- Keeps a traction battery in line while it rolls sideways into its bay, and holds it when the tractor brakes.
- The battery is 787 mm long and 330 wide and weighs up to 907 kg. It moves along its length, from either end.
- The bay's two steel walls stand 395.5 mm apart. Two guides go on each, 280 and 580 mm above the battery's underside.
- Wanted play: 5 to 10 mm on each side of the battery.
- Measured from the middle of the bay, removable gates take up the space beyond 350 mm to either end.
- Braking presses the battery on one wall's pair with about 2,000 N.
- The battery may arrive a little off line and must not catch. 160 a year.

With the battery centred, (395.5 - 330) / 2 leaves 32.7 mm on each side. A 25.4 mm square tube fills that to a play of 7.3 mm, so a stock size does the job without machining. S235 with a 3 mm wall is ample for 1,000 N a guide, since the wall backs the tube along its whole length.

A square end would catch the battery's corner. I saw both ends at 30° to the tube's length, so each slopes over the full 25.4 mm depth in 44 mm of travel. The face on the wall is then 690 mm long and the running face 602. The longer face ends 345 mm from the middle, which clears the gates by 5 mm. Both ends are alike, so the battery can enter from either side and one piece serves all four places. It is welded to its wall and painted with the frame.

The part in build123d (millimetres):

```python
"""Battery guide. The battery runs along its +y face."""

from math import cos, radians, sin
from build123d import *

SIDES = (1, -1)
TUBE_WALL = 3
GUIDE = 25.4
GUIDE_HALF = 323
GUIDE_LEAD = 30


def square_tube(size):
    with BuildSketch() as shape:
        RectangleRounded(size, size, TUBE_WALL + 1)
        RectangleRounded(size - 2 * TUBE_WALL, size - 2 * TUBE_WALL, 1, mode=Mode.SUBTRACT)
    return shape.sketch


with BuildPart() as part:
    extrude(Plane.YZ * square_tube(GUIDE), amount=GUIDE_HALF + GUIDE, both=True)
    for s in SIDES:
        split(bisect_by=Plane((s * GUIDE_HALF, 0, 0), z_dir=(s * sin(radians(GUIDE_LEAD)), cos(radians(GUIDE_LEAD)), 0)), keep=Keep.BOTTOM)

result = part.part
```
